Needed: a contact that joins two neighbouring AA cells in series at the end wall of a battery bay. Sizes are from the wall and from the bay's roof.

- The cells' axes are 15.7 mm apart and 7.7 mm below the roof.
- One cell presents its plus pip, at least 1 mm high. A plastic guard, with its face 2.05 mm from the wall, stops everything but the pip. In front of each cell's end it has a window, 6.2 mm wide and open at the bottom, so that whatever stands out from the part there can pass on the way up. The flat end of a reversed cell must stay out of contact.
- The other cell's minus end meets a coil spring, 5 mm outside and 4 mm inside, which is soldered to this part and presses with about 5.5 N.
- The part is pushed up from below into a slot in the plastic wall, 26.1 mm wide and 0.45 mm deep at the roof, slightly wider lower down. It must stay there without further parts. It may reach 13.5 mm below the roof.
- Up to 2 A. 150,000 a year.

A flat plate with two bumps does the whole job, so it is stamped from 0.4 mm DC01 steel and nickel plated, which solders well and resists corrosion. Steel is enough because the coil spring gives the contact force.

Both bumps are the same dimple, 1.1 mm high, with its top 1.5 mm from the wall. That is 0.55 mm behind the guard's face: a 1 mm pip reaches it, and a flat cell end does not. The dimple's base is 4 mm across, so the other one centres the spring for soldering. With equal dimples the plate works either way round.

The plate is 12.7 mm tall. Two saw teeth on each side edge stand 0.2 mm beyond the slot and bite into the plastic as it goes in. The upper corners are narrowed as a lead-in. A 1.5 mm hole in the middle takes the die's pilot.

CAD program (CadQuery, mm):

```python
"""Battery bridge, drawn flat: x runs across the bay from the plate's middle, y up from its lower edge, which lies 12.7 below the roof, and z from the wall into the bay.
CELL_Z, PLATE_LOW and BAY_ROOF are heights above a level 25 below that edge."""

import math
import cadquery as cq

SIDES = (1, -1)  # the plate's two halves, along x
DRAFT = 0.6
CELL_PITCH = 15.7
CELL_Z = 30
PLATE_T, PLATE_EDGE, PLATE_LOW, BARB, DIMPLE_D, DIMPLE_H = 0.4, 5.2, 25, 0.2, 1.8, 1.1
BAY_ROOF = 37.7


def lean(height, draft=DRAFT):
    return abs(height) * math.tan(math.radians(draft))


def post(x, y, z0, z1, d, draft=DRAFT):
    """A drafted round that is d across at z1 and wider toward z0."""
    return cq.Solid.makeCone(d / 2 + lean(z1 - z0, draft), d / 2, abs(z1 - z0), cq.Vector(x, y, z0), cq.Vector(0, 0, z1 - z0))


BRIDGE_HALF = CELL_PITCH / 2 + PLATE_EDGE


def barbed_outline(half, height):
    """A plate that enters its tapered slots top first; two saw teeth on each edge bite into them."""
    teeth = [corner for depth in (7.5, 3.5) for corner in ((half - 0.2, height - depth), (half + lean(depth) + BARB, height - depth), (half - 0.2, height - depth + 1.5))]
    edge = [(half - 0.2, 0), *teeth, (half - 0.5, height)]
    return edge + [(-x, y) for x, y in edge[::-1]]


BRIDGE = barbed_outline(BRIDGE_HALF, BAY_ROOF - PLATE_LOW)
PLATE_HOLE = 1.5
DIMPLE_Y = CELL_Z - PLATE_LOW
BRIDGE_HOLES = [(0, DIMPLE_Y)]
BRIDGE_DIMPLES = [(side * CELL_PITCH / 2, DIMPLE_Y) for side in SIDES]

plate = (
    cq.Workplane("XY")
    .polyline(BRIDGE)
    .close()
    .pushPoints(BRIDGE_HOLES)
    .circle(PLATE_HOLE / 2)
    .extrude(PLATE_T)
)
for x, y in BRIDGE_DIMPLES:
    plate = plate.union(post(x, y, PLATE_T, PLATE_T + DIMPLE_H, DIMPLE_D, 45))
    plate = plate.cut(post(x, y, 0, DIMPLE_H, DIMPLE_D, 45))

result = plate
```
